- Bolts a 1,400 mm forearm onto the turning flange of an elbow. Datum: the joint face and the elbow's upright axis; 0 degrees points along the forearm.
- Below: a flange 180 mm across with a recess 110 mm wide and 6 mm deep, tapped for M12 on a 150 mm circle.
- Two 8 mm pins rise 6 mm above the joint face on that circle, at 0 and 170 degrees.
- Above: the forearm, a box tube 63.5 mm wide, lies flat across the part and covers it at 0 and 180 degrees. Side plates widen it to 76.2 mm from 9 mm above the part.
- Loads: 2 kN·m tipping toward the forearm's tip, 1.7 kN down, 406 N·m of braking.
- The forearm is taken off for transport, so its screws must be reached from above.
- Quantity: 200 a year.

Since the tube covers the front and back of the bolt circle, screws can't sit there. I put six at 45, 90, 135, 225, 270 and 315 degrees. An M12 head at 45 degrees begins 44 mm from the centreline, and the side plates end at 38 mm, so a key reaches every screw.

If the joint tips about its front edge, the rear pair carries about 4.8 kN each, which is light for M12. Mild steel S235 is enough and takes the forearm's weld well. The part is a ring cut from plate and turned on both sides, 180 mm across and 20 mm thick, with a 40 mm bore.

A 109.9 mm spigot, 3 mm long, centres it in the recess below. Two blind holes, 8 mm across and 8 mm deep, take the pins. As these stand at 0 and 170 degrees, not opposite each other, the forearm fits only one way round.

The model, in FreeCAD:

```python
"""Root flange. z = 0 is the spigot's lower face, so the joint face lies on z = 3; X points along the forearm."""

import math
import FreeCAD as App
import Part
from FreeCAD import Vector

CLEAR = {4: 4.5, 5: 5.5, 6: 6.6, 8: 9, 10: 11, 12: 13.5, 16: 17.5, 20: 22}  # ISO 273 clearance holes
PILOT_PLAY = 0.1
SPRING_PIN_D, SPRING_PIN_HOLE, DRILL_POINT = 8, 8, 0.3  # ISO 8752 pins clock the flanges and discs; a blind hole's depth, and its point as a share of the diameter
EDGE = 1  # chamfer


def polar(radius, angles):
    return [(radius * math.cos(math.radians(a)), radius * math.sin(math.radians(a))) for a in angles]


A3_PCD = 150
A3_PINS = polar(A3_PCD / 2, (0, 170))
A3_PILOT = 110
ROOT_D = 180
ROOT_T = 20
SHORT_SPIGOT = 3
ROOT_BORE = 40
ROOT_SCREWS = polar(A3_PCD / 2, (45, 90, 135, 225, 270, 315))  # M12


def lathe_part(*points):
    """A closed (radius, z) line in the XZ plane, revolved about Z."""
    line = [Vector(r, 0, z) for r, z in points]
    face = Part.Face(Part.makePolygon(line + line[:1]))
    return face.revolve(Vector(0, 0, 0), Vector(0, 0, 1), 360)


def blind_hole(d, depth):
    """What a drill takes out below z = 0."""
    return lathe_part((0, 0), (d / 2, 0), (d / 2, -depth), (0, -depth - DRILL_POINT * d))


spigot_r = (A3_PILOT - PILOT_PLAY) / 2
root_r = ROOT_D / 2
bore_r = ROOT_BORE / 2
top = SHORT_SPIGOT + ROOT_T

flange = lathe_part(
    (spigot_r - EDGE, 0),
    (spigot_r, EDGE),
    (spigot_r, SHORT_SPIGOT),
    (root_r - EDGE, SHORT_SPIGOT),
    (root_r, SHORT_SPIGOT + EDGE),
    (root_r, top - EDGE),
    (root_r - EDGE, top),
    (bore_r + EDGE, top),
    (bore_r, top - EDGE),
    (bore_r, EDGE),
    (bore_r + EDGE, 0),
)

for x, y in ROOT_SCREWS:
    flange = flange.cut(Part.makeCylinder(CLEAR[12] / 2, top + 1, Vector(x, y, 0)))

# blind holes for spring pins, drilled upwards from the joint face
for x, y in A3_PINS:
    pin_hole = blind_hole(SPRING_PIN_D, SPRING_PIN_HOLE)
    pin_hole.Placement = App.Placement(Vector(x, y, SHORT_SPIGOT), App.Rotation(Vector(1, 0, 0), 180))
    flange = flange.cut(pin_hole)

result = flange
Part.show(result)
```
